Hold a small motor down on a bar, at the front of a robot that children build.
- The can lies across the bar. It is 20.1 mm wide and 15.1 mm high between its flats, with corners of R1.5.
- The bar is flat and 10 mm wide. It runs from 37 mm ahead of the motor's centre to 85 mm behind it.
- M3 screws come up through the bar 20 mm ahead of and behind the centre. Their nuts, 5.5 mm across flats, tighten on this part.
- Two more screws, 70 and 80 mm behind the centre, clamp the bar under a block, and this part may pass between them.
- The motor shakes with 1.3 N at about 65 Hz and must stay tight, though cans vary a little.
- Children handle it, so no edge may be sharp.
- 10,000 a year, at the lowest cost.

Cans vary, so the part has to give a little and stay tight. Soft galvanised strip does both, and it comes already protected. It is 0.5 mm thick and 10 mm wide, pierced, blanked and bent in stamping tools.

The arch is made 0.45 mm tighter than the can. The two nuts draw it onto both shoulders, and the crown stands 1 mm clear of the top flat. The legs slope at 59 degrees, so the feet are flat from 16.5 mm outwards. A nut at 20 mm reaches in to 16.8 mm at its corners and so seats fully.

The rear foot runs on under the block, where two more screws hold it. Thirteen holes of 4.2 mm, nine of them at 10 mm pitch in the feet, leave room for the bends' tolerance. The ends are rounded to R1.5, and the rim is brushed to R0.2 for children's fingers. The same brushing rounds all the holes' edges to about R0.1 on both faces: piercing leaves them square and with a burr, and nine of the thirteen take no screw and stay open to fingers.

The model, in build123d:

```python
"""Motor strap."""

from math import cos, radians, sin, sqrt
from build123d import *

PITCH = 10  # construction grid
MOTOR_D, MOTOR_FLATS, MOTOR_CORNER_R = 20.1, 15.1, 1.5
STRAP_W, STRAP_T, STRAP_HOLE, STRAP_CORNER_R, STRAP_END = 10, 0.5, 4.2, 1.5, 4.5
STRAP_EDGE_R = 0.2  # its rim is brushed round on both faces, since children handle it
HOLE_EDGE_R = 0.1  # the same brushing takes the burr off the holes, most of which stay open to fingers
CROWN_R, CROWN_RISE, FOOT_R = 6, 1, 1
STRAP_SLOPE = 59  # steep enough to leave the nuts a flat seat
STRAP_GRIP = 0.45  # the arch is so much tighter than the can, so that the nuts draw it onto both shoulders
CLAMP_SPAN, FRONT_HOLES, ARCH_HOLES, REAR_HOLES = 4 * PITCH, 2, 4, 7
STRAP_FEET = [(1, REAR_HOLES), (-1, FRONT_HOLES)]  # the way along X, and the holes in that foot


def strap_leg(count):
    """Half the strap from its crown outward: the lengths of the crown's flat, the slope and a foot of count holes."""
    corner_z = MOTOR_FLATS / 2 - MOTOR_CORNER_R
    corner_x = sqrt((MOTOR_D / 2 - MOTOR_CORNER_R) ** 2 - corner_z**2)
    crown_z = MOTOR_FLATS / 2 + CROWN_RISE - CROWN_R
    flat = corner_x - sqrt((CROWN_R + STRAP_GRIP - MOTOR_CORNER_R) ** 2 - (corner_z - crown_z) ** 2)
    slope, radii = radians(STRAP_SLOPE), CROWN_R + FOOT_R + STRAP_T
    run = (MOTOR_FLATS + CROWN_RISE - radii * (1 - cos(slope))) / sin(slope)
    end = CLAMP_SPAN / 2 + (count - 1) * PITCH + STRAP_END
    return flat, run, end - flat - radii * sin(slope) - run * cos(slope)


def strap_layout():
    """Along the strap's middle line from the crown: its bends (place, angle, inner radius), its holes and its two ends."""
    bends, holes, ends = [], [], []
    crown, heel = (radians(STRAP_SLOPE) * (r + STRAP_T / 2) for r in (CROWN_R, FOOT_R))
    for way, count in STRAP_FEET:
        flat, run, foot = strap_leg(count)
        bends += [(way * (flat + crown / 2), -STRAP_SLOPE, CROWN_R), (way * (flat + crown + run + heel / 2), STRAP_SLOPE, FOOT_R)]
        ends.append(way * (flat + crown + run + heel + foot))
        holes += [ends[-1] - way * (STRAP_END + n * PITCH) for n in range(count)]
    clamp = holes[-1]
    holes += [clamp * (1 - 2 * n / (ARCH_HOLES + 1)) for n in range(1, ARCH_HOLES + 1)]
    return bends, sorted(holes), sorted(ends)


_, holes, ends = strap_layout()
crown = (0, MOTOR_FLATS + CROWN_RISE + STRAP_T / 2)
with BuildLine() as middle:
    for way, count in STRAP_FEET:
        flat, run, foot = strap_leg(count)
        top = PolarLine(crown, flat, direction=(way, 0))
        shoulder = JernArc(top @ 1, top % 1, CROWN_R + STRAP_T / 2, -way * STRAP_SLOPE)
        leg = PolarLine(shoulder @ 1, run, direction=shoulder % 1)
        heel = JernArc(leg @ 1, leg % 1, FOOT_R + STRAP_T / 2, way * STRAP_SLOPE)
        PolarLine(heel @ 1, foot, direction=(way, 0))
path = middle.wire()
share = [(s - ends[0]) / (ends[1] - ends[0]) for s in holes]
share = share if (path @ 0).X < 0 else [1 - s for s in share]
with BuildPart() as strap:
    with BuildSketch(Plane.XZ):
        trace(path.edges(), STRAP_T)
    extrude(amount=STRAP_W / 2, both=True)
    corners = strap.edges().filter_by(Axis.Z).group_by(Axis.X)
    fillet(corners[0] + corners[-1], STRAP_CORNER_R)
    fillet(strap.edges().filter_by(Axis.Y).group_by(Axis.X)[0], STRAP_EDGE_R)  # runs on all round the rim
    with Locations(*[Plane.XZ * Plane(path @ s, z_dir=(path % s).rotate(Axis.Z, 90)).location for s in share]):
        Cylinder(STRAP_HOLE / 2, 3, mode=Mode.SUBTRACT)
    fillet([edge for face in strap.faces() for hole in face.inner_wires() for edge in hole.edges()], HOLE_EDGE_R)  # on both faces

result = strap.part
```
